Two light-curtain bars guard a machine's open front. Each stands upright behind a post and is held at both ends, so we need four brackets a machine, 80 a year.

Measure from the M6 thread in the post's rear face. It lies on the post's centre line, and the post is 160 wide.

- The bar's mounting face is 25 to the side of the thread, square to the post's face. The bar looks back across the thread, toward the opening.
- The bar's centre line is 32 behind the post's face. The bar is 30 wide and 30 deep, and its lug is 8 thick.
- An M6 × 12 screw holds the lug. Nobody can reach a nut behind it.

A bar weighs 1.6 kg. Allow for a 100 N knock on a bracket. Nothing may show from the front.

Two flat faces at a right angle, one on the post and one for the bar, make a simple folded angle. It is laser-cut from 3 mm S235, folded once and zinc plated.

The foot reaches from 12 mm behind its screw to the upright, whose inner face is at 25 mm. Its outer face is at 28 mm, so the 80 mm half-width of the post hides it. The bar's front comes back 5 mm past the foot's screw, but the bar lies 17 mm behind the post and so clears the screw's head.

The upright is 50 mm high and so backs the bar's full width, which ends at 47 mm. Its hole is tapped M6, since no nut can be reached. Three turns in 3 mm are enough for a 1.6 kg bar, and the 12 mm screw passes right through them after the lug.

The bracket is 36 mm wide. A 100 N knock, 29 mm above the fold, bends it to 2,900 / 54 = 54 N/mm². The foot's plain 6.6 mm hole gives its screw 0.3 mm each way. That takes up small errors in the threads' places but doesn't aim the bar, which looks where the post's face and the square fold point it.

The part in CadQuery (millimetres):

```python
"""Curtain bracket. Origin under its screw, on the post's rear face; z points back from the post, y runs along its height. The light curtain looks along -x."""

import cadquery as cq

CLEAR = {5: 5.5, 6: 6.6, 8: 9, 10: 11, 12: 13.5, 14: 15.5, 16: 17.5}
FOLD = 3
EYE_BACK = 25
CURTAIN_OUT = 32

inner = 1.5 * FOLD
outer = inner + FOLD

part = (
    cq.Workplane("XZ")
    .moveTo(-12, 0)
    .lineTo(EYE_BACK + FOLD - outer, 0)
    .tangentArcPoint((outer, outer))
    .lineTo(EYE_BACK + FOLD, CURTAIN_OUT + 18)
    .lineTo(EYE_BACK, CURTAIN_OUT + 18)
    .lineTo(EYE_BACK, FOLD + inner)
    .tangentArcPoint((-inner, -inner))
    .lineTo(-12, FOLD)
    .close()
    .extrude(36 / 2, both=True)
)
part = part.cut(cq.Workplane("XY").circle(CLEAR[6] / 2).extrude(FOLD))
part = part.cut(cq.Workplane("YZ", origin=(EYE_BACK, 0, CURTAIN_OUT)).circle(6 / 2).extrude(FOLD))

result = part
```
